Inside a grill's lid a wire basket for keeping food warm swings from two level M5 screws, one at each end, and this part links basket and screw. The datum is the screw's axis, at the place where the part hangs. The basket's floor is made of 3 mm cross wires with undersides 48 mm below the datum. The first is 22 mm inboard and the next follow every 16 mm; they are flat for 41 mm either side of the middle. As the lid turns 88 degrees the basket must stay level by its own weight, and it should lift off without tools. A moving wire loop passes 7 mm outboard of the datum. A nut on each screw, its face 3 mm outboard of the datum, keeps the basket from sliding into the loop; the screw ends 17 mm inboard of the datum. One end may carry 12.5 N in hot smoke. Two per grill makes 40,000 a year.

One 4 mm S235 wire is bent into a V with two arms. The V's bend lies over the screw, so the basket finds its own level and lifts straight off. The bend has an inside radius of 3 mm, a little more than the screw's 2.5 mm, so the wire rocks freely and settles in the middle.

The V widens to 76 mm at the basket's floor, which steadies it front to back and stays on the flat part of the cross wires. The V stands upright in one plane, 5 mm clear of the passing loop, or 4 mm when the basket has slid against the nut.

From there two arms run 74 mm inboard under the floor and cross four wires, giving eight resistance welds. Between the V and the first weld each arm bends under 6.25 N × 22 mm, about 22 MPa. The wire is chrome plated after welding, so plating covers the joints.

The part in CadQuery (millimetres):

```python
"""Rack hanger."""

import math

import cadquery as cq

HANGER_D, HANGER_Y, HANGER_ARM, HANGER_DROP, HANGER_R = 4, 38, 74, 50, 5


def hanger_path():
    """A V whose bend lies on an M5 screw at the origin, with two arms that run under the ribs."""
    low, high = -HANGER_DROP, 0
    for _ in range(20):
        high = 2.5 + HANGER_D / 2 + HANGER_R * (math.hypot(HANGER_Y, high - low) / HANGER_Y - 1)
    return [(-HANGER_ARM, -HANGER_Y, low), (0, -HANGER_Y, low), (0, 0, high), (0, HANGER_Y, low), (-HANGER_ARM, HANGER_Y, low)]


corners = hanger_path()
d = HANGER_D
r = HANGER_R

path = cq.Workplane(obj=cq.Wire.makePolygon(corners).fillet(r))

result = (
    cq.Workplane("YZ", origin=corners[0])
    .circle(d / 2)
    .sweep(path, transition="transformed")
)
```
